A ground steel stem, 21.97 mm in diameter, carries the moving electrodes of a capacitor and slides 10.5 mm. This part guides it. z = 0 is the floor of the copper head, and z runs towards the motor.

- The head has a 26 mm bore down to z = −32. Its copper is soft after brazing.
- Below that, a bellows of 30 mm bore surrounds the guide. The moving support rises to z = −64.5.
- The electrode tips reach z = −109. Play in the guide may move them 0.06 mm off the axis at most.
- A cap on the head has a recess 30 mm across and 1.95 mm deep, which can hold the part down.
- The drive nut, 25 mm across, lands on the part at z = 2 with up to 2,330 N, the stem's own push included.
- Greased, dry air. 2,000 a year.

Length is what keeps the distant tips on the axis. The sleeve guides the stem over 65 mm, from z = 2 to −63. With a 22 mm honed bore the mean play is 0.03 mm, and the tips, 79 mm from the sleeve's middle, swing by 0.03 × 79 / 65 = 0.036 mm. At the limits of grade 6 it is 0.052 mm.

Tin bronze runs well on ground steel. The seat is 25.98 mm, a slip fit, because a press fit would push the soft copper out of shape. Below the seat the outside drops to 25.6 mm, clear of the bellows.

A 2 mm flange stands 0.05 mm proud of the cap's recess, so the cap clamps it and the sleeve cannot rock. The same flange is the stop: 2,330 N on about 90 mm² is 26 MPa.

The model, in build123d:

```python
"""Guide sleeve. At full capacitance the nut lands on its flange."""

from build123d import *

EDGE = 0.3  # broken edges and lead-ins
CENTRING_PLAY = 0.02  # mean, on the diameter, of the seat in the head's bore
SEAT = 1  # length of the taper from the seat down to the shank
SLEEVE_D, SLEEVE_L, SLEEVE_SEAT_L, SLEEVE_RELIEF = 26, 63, 32, 0.4
SLEEVE_FLANGE_D = 30
SLEEVE_FLANGE_T = 2
GUIDE_D = 22
SPIGOT_PLAY = 0.05


def boss(d, z0, z1, mode=Mode.ADD):
    with Locations((0, 0, (z0 + z1) / 2)):
        Cylinder(d / 2, abs(z1 - z0), mode=mode)


def bore(d, z0, z1):
    boss(d, z0, z1, Mode.SUBTRACT)


def rims(builder, *places):
    """The circular edges at these (diameter, z)."""
    return [e for e in builder.edges().filter_by(GeomType.CIRCLE)
            if any(abs(2 * e.radius - d) + (e.arc_center - Vector(0, 0, z)).length < 1e-3 for d, z in places)]


stock = 0

seat, shank, flange = SLEEVE_D - CENTRING_PLAY, SLEEVE_D - SLEEVE_RELIEF, SLEEVE_FLANGE_D - SPIGOT_PLAY
with BuildPart() as sleeve:
    boss(flange, 0, SLEEVE_FLANGE_T)
    boss(seat, -SLEEVE_SEAT_L, 0)
    boss(shank, -SLEEVE_L, -SLEEVE_SEAT_L)
    with Locations((0, 0, -SLEEVE_SEAT_L - SEAT / 2)):
        Cone(shank / 2, seat / 2, SEAT)
    bore(GUIDE_D - stock, -SLEEVE_L, SLEEVE_FLANGE_T)
    chamfer(rims(sleeve, (shank, -SLEEVE_L), (GUIDE_D - stock, -SLEEVE_L),
                 (flange, SLEEVE_FLANGE_T), (GUIDE_D - stock, SLEEVE_FLANGE_T)), EDGE)

result = sleeve.part
```
